- Working rod of an air cylinder: the load is at its tip, the piston at its other end.
- Datum: the tip. The load's thread is M10 x 1.25, 22 mm long with its run-out.
- Retracted, the cap's nose starts 32 mm from the tip. The rod slides 50 mm through a 12 mm bush and a rod seal, which is pushed on over the tip.
- A spanner must hold the rod outside the nose.
- The piston stack starts at 129.5 mm, is 30 mm thick and has an 8.5 mm bore. Behind it is the rear rod, with an 8.5 mm socket 13 mm deep, then M8 x 1 to 28 mm.
- Loads: 621 N of thrust; a 2.5 kN pull on the joint when the cylinder hits its stop.
- The shop can't grind or plate rods.
- 5,000 a year.

Since the shop can't grind or plate rods, this one is cut from C45 bar bought ground and chromed to 12 f8. Only the ends are turned, and the running length stays as sold.

The shoulder at 129.5 mm clamps the stack. An 8.48 mm stud passes through it and 12 mm into the socket, which keeps the two rods in line. Then comes 13 mm of M8 x 1, of which 10 mm engages between relief and chamfer. Tightened to 7.5 kN, the joint has three times the 2.5 kN pull, at 219 MPa in the 6.6 mm relief. Both reliefs have a full radius against fatigue.

The spanner flats are 10 mm across and 7 mm long. They run out at 30 degrees, so the seal's lip rides up them unharmed, and they end 1.3 mm before the nose.

The model, in CadQuery:

```python
"""Front rod. From the tip at z = 0: load thread, spanner flats, chromed length, and the stud that carries the piston."""

from math import radians, tan
import cadquery as cq

STROKE = 50
SEAT_EDGE = 0.2  # on faces that bear a thread's preload
LEAD_IN, LEAD_IN_L = 0.5, 1.4  # 20 degree ramp on the ends of barrel and rods that a seal passes
BARREL_L = 38 + STROKE
CAP_L = 27.5
SPIGOT_L = 6
OVERTRAVEL = 2  # left before the front cap at full stroke, so that the bumper can give
PISTON_L = BARREL_L - 2 * SPIGOT_L - STROKE - OVERTRAVEL
PISTON_RECESS = 1
HUB_L = PISTON_L - 2 * PISTON_RECESS
ROD_D = 12  # held to the standard rod of the 32 bore
ROD_BAR_D = ROD_D - 0.03  # piston rod bar 12 f8, sold ground, hard chromed and polished
ROD_THREAD_D = 10
ROD_THREAD_L = 22
ROD_RELIEF_D, RELIEF_W, THREAD_CHAMFER = 8.2, 2, 0.9  # the reliefs have a full radius against fatigue
ROD_REACH = 47  # from the mounting face to the tip, retracted
FLATS_AF, FLATS_L = 10, 7
FLATS_RAMP = 30  # degrees; the flats run out, and lift the rod seal's lip as the front cap goes on
STUD_D, STUD_PLAY, PILOT_L = 8.5, 0.02, 12
STUD_THREAD_D = 8
STUD_THREAD_L = 13
STUD_RELIEF_D = 6.6
SLEEVE_FLANGE = 4
CAP_X = BARREL_L / 2
PISTON_X = (STROKE + OVERTRAVEL) / 2
FRONT_SHOULDER_X = PISTON_X - HUB_L / 2 - SLEEVE_FLANGE
REAR_SHOULDER_X = PISTON_X + HUB_L / 2 + SLEEVE_FLANGE
TIP_X = -CAP_X - CAP_L - ROD_REACH
FRONT_ROD_L = FRONT_SHOULDER_X - TIP_X
STUD_L = REAR_SHOULDER_X - FRONT_SHOULDER_X + PILOT_L
STUD_END = FRONT_ROD_L + STUD_L + STUD_THREAD_L


def relief(d, z):
    """Cutter for a rod's round-bottomed thread relief that starts at z."""
    return (
        cq.Workplane("XZ")
        .moveTo((d + ROD_D) / 2, z + RELIEF_W / 2)
        .slot2D(ROD_D, RELIEF_W)
        .revolve(360, (0, 0, 0), (0, 1, 0))
    )


def lean(length, degrees):
    return length * tan(radians(degrees))


rod_r, thread_r, stud_r, screw_r = ROD_BAR_D / 2, ROD_THREAD_D / 2, (STUD_D - STUD_PLAY) / 2, STUD_THREAD_D / 2
pilot_end, flats_end = FRONT_ROD_L + STUD_L, ROD_THREAD_L + FLATS_L

rod = (
    cq.Workplane("XZ")
    .polyline([
        (0, 0), (thread_r - THREAD_CHAMFER, 0), (thread_r, THREAD_CHAMFER), (thread_r, ROD_THREAD_L),
        (rod_r - LEAD_IN, ROD_THREAD_L), (rod_r, ROD_THREAD_L + LEAD_IN_L), (rod_r, FRONT_ROD_L - SEAT_EDGE),
        (rod_r - SEAT_EDGE, FRONT_ROD_L), (stud_r, FRONT_ROD_L),
        (stud_r, pilot_end - LEAD_IN_L), (screw_r, pilot_end), (screw_r, STUD_END - THREAD_CHAMFER),
        (screw_r - THREAD_CHAMFER, STUD_END), (0, STUD_END)])
    .close()
    .revolve(360, (0, 0, 0), (0, 1, 0))
    .cut(relief(ROD_RELIEF_D, ROD_THREAD_L - RELIEF_W))
    .cut(relief(STUD_RELIEF_D, pilot_end))
)

flat = (
    cq.Workplane("YZ")
    .polyline([
        (FLATS_AF / 2, flats_end), (FLATS_AF / 2, ROD_THREAD_L), (ROD_D, ROD_THREAD_L),
        (ROD_D, flats_end + lean(ROD_D - FLATS_AF / 2, 90 - FLATS_RAMP))])
    .close()
    .extrude(ROD_D, both=True)
)

result = rod.cut(flat).cut(flat.mirror("XZ"))
```
